This shaft drives the two chains of a bucket ladder from a gearmotor that sits between the ladder's side plates.

Measured from the ladder's middle, in mm:

- Bearings: a 6902 (15 x 28 x 7) in each side plate, from 90 to 97 on either side.
- Sprockets: bore 15 with a 5 mm keyway, chain line at 110 on either side, hub from the bearing's outer face to 118.5. They must be held endways and come off for service.
- Gearmotor: hollow output of 19.05 bore with a 6 mm keyway, centred 52.5 to one side.
- Torque: 19 N m, 23 at the current limit. In a jam one chain may take all of it, pulling with 440 N.
- Speed 80 rpm, in dust.

One a year.

The bores set the diameters: 19.05 mm through the motor, and 15 mm at both ends for bearings and sprockets. The step between them, at 90 mm, is the shoulder against which each bearing's inner ring rests.

From there the row is ring, sprocket hub, washer. The shaft ends at 118 mm, half a millimetre inside the hub, so an M6 screw in its end clamps the whole row. No circlips are needed, and a sprocket comes off with one screw.

In a jam one end carries everything. The chain's 440 N acts 16.5 mm outside the bearing's middle, giving 7.3 N m and 22 MPa. Torsion is worse: the 3 mm deep key seat leaves a 12 mm core with the M6 hole in it, where 23 N m makes 72 MPa. C45 steel takes that easily.

The shaft is turned, its three key seats are milled in line, and it is blackened.

CAD program (build123d, mm):

```python
"""Head shaft."""

from build123d import *

SIDES = (-1, 1)
CUT = Mode.SUBTRACT
PLATE = 9.53
LEAD = 0.5
LARGE_BEARING = (15, 28, 7)
SHAFT_JOURNAL = LARGE_BEARING[0] + 0.01
M6_DEPTH = 19
CHAIN_Y = 110
LADDER_IN = 87.5
LADDER_OUT = LADDER_IN + PLATE
HEAD_MOTOR_W = 70
HEAD_SHAFT_D = 19.05
HEAD_SHAFT_HALF = CHAIN_Y + 8
HEAD_MOTOR_Y = HEAD_MOTOR_W / 2 - LADDER_IN
HEAD_KEYS = (*[(5, 18, s * (CHAIN_Y - 2.5), 15) for s in SIDES], (6, 30, HEAD_MOTOR_Y, HEAD_SHAFT_D))


def up(height):
    return Pos(0, 0, height)


def outline(points, radius=0):
    with BuildSketch(mode=Mode.PRIVATE) as sketch:
        with BuildLine():
            Polyline(*points, close=True)
        make_face()
        if radius:
            fillet(sketch.vertices(), radius)
    return sketch.sketch


def half_section(*points):
    """Radius and height of a turned piece's corners."""
    return Plane.XZ * outline(points)


def steps(start, *lands, bore=0, lead=LEAD, eased=()):
    """The half section of a stepped shaft or bush: each land's diameter and end, with lead-ins at both ends and on the eased lands."""
    points, z = [], start
    for k, (d, end) in enumerate(lands):
        first = k == 0 or k in eased and d > lands[k - 1][0]
        last = k == len(lands) - 1 or k in eased and d > lands[k + 1][0]
        points += [(d / 2 - lead, z), (d / 2, z + lead)] if first else [(d / 2, z)]
        points += [(d / 2, end - lead), (d / 2 - lead, end)] if last else [(d / 2, end)]
        z = end
    return half_section((bore / 2, start), *points, (bore / 2, z))


def bosses(places, d, z0, z1, mode=Mode.ADD):
    with Locations(*places), Locations(up((z0 + z1) / 2)):
        Cylinder(d / 2, z1 - z0, mode=mode)


def holes(places, d, z0=-20, z1=20):
    bosses(places, d, z0, z1, CUT)


def keyseats(keys):
    for width, length, place, shaft in keys:
        with BuildSketch(Plane.YZ.offset(shaft / 2 - key_depth(width)), mode=Mode.PRIVATE) as seat, Locations((0, place)):
            SlotOverall(length, width, rotation=90)
        extrude(seat.sketch, width, mode=CUT)


def key_depth(width):
    return width / 2 + 0.5


FLIP = Rot(180, 0, 0)

shoulder = LADDER_OUT - LARGE_BEARING[2]
with BuildPart() as part:
    revolve(steps(-HEAD_SHAFT_HALF, (SHAFT_JOURNAL, -shoulder), (HEAD_SHAFT_D, shoulder), (SHAFT_JOURNAL, HEAD_SHAFT_HALF), eased=[1]),
            Axis.Z)
    holes([up(HEAD_SHAFT_HALF), FLIP * up(HEAD_SHAFT_HALF)], 6, -M6_DEPTH, 0)  # M6
    keyseats(HEAD_KEYS)

result = part.part
```
